A spray nozzle has to be held on the lower end of an upright carbon tube, 20 mm outside and 17 mm inside. The nozzle's plastic body has a stub that enters the tube, and below it a 20 mm collar, 11.5 mm long, that butts against the tube's end. The clamp must grip both across the joint, and let go with a hand tool when a nozzle is exchanged in the field. It resists the hand that twists the nozzle's quarter-turn cap, and keeps 62 g of nozzle still under rotor vibration. Pesticide runs over it daily. Production needs 8,000 a year.

Tube and nozzle collar have the same diameter, so one plain split ring grips both. Its section is constant, which makes it an extrusion: 6063-T6, sawn to 22 mm, so that 11 mm lies on the tube and 11 mm on the nozzle's 11.5 mm collar.

The ring is 2.2 mm thick, thin enough to close round the carbon tube without crushing it at one spot. An ear on one side is slit by 2 mm. Two M3 screws, 12 mm apart, cross the slit, one on each side of the joint, so each half is tightened by its own screw even if the diameters differ slightly. The threads are tapped in the ear itself, so there are no loose nuts to drop in a field.

The profile is extruded closed and slit afterwards, which keeps the bore round. Anodising, done after all cutting, protects it from mixes between about pH 4 and 8.5. Stronger alkalis and acids dissolve the film, copper mixes pit the metal, and wherever the film is scratched the wet carbon tube speeds the corrosion. So the tube's cut end is sealed with epoxy, the clamp is rinsed after each day's spraying, and a pitted one is replaced.

CAD program (CadQuery, mm):

```python
"""Nozzle clamp."""

import cadquery as cq

ROD_D = 20
NOZZLE_CLAMP_L = 22
NOZZLE_CLAMP_EAR = 14.5
NOZZLE_CLAMP_PITCH = 12
NOZZLE_SLIT = 2

NOZZLE_CLAMP_HOLES = [(-NOZZLE_CLAMP_EAR, s * NOZZLE_CLAMP_PITCH / 2) for s in (1, -1)]

ear = (
    cq.Workplane("XY")
    .box(10, 10, NOZZLE_CLAMP_L)
    .edges("|Z")
    .fillet(1.5)
    .translate((-NOZZLE_CLAMP_EAR + 1, 0.5, 0))
)
bore = cq.Workplane("XY").circle(ROD_D / 2).extrude(NOZZLE_CLAMP_L, both=True)
slit = cq.Workplane("XY").box(14, NOZZLE_SLIT, 2 * NOZZLE_CLAMP_L).translate((-NOZZLE_CLAMP_EAR, 0, 0))

clamp = (
    cq.Workplane("XY")
    .circle(ROD_D / 2 + 2.2)
    .extrude(NOZZLE_CLAMP_L / 2, both=True)
    .union(ear)
    .cut(bore)
    .cut(slit)
)

# Screw clearance below the slit, M3 thread above it
clearance = cq.Workplane("XZ", origin=(0, -4.5, 0)).pushPoints(NOZZLE_CLAMP_HOLES).circle(3.4 / 2).extrude(-4.5)
thread = cq.Workplane("XZ", origin=(0, 5.5, 0)).pushPoints(NOZZLE_CLAMP_HOLES).circle(3 / 2).extrude(5.5)

result = clamp.cut(clearance).cut(thread)
```
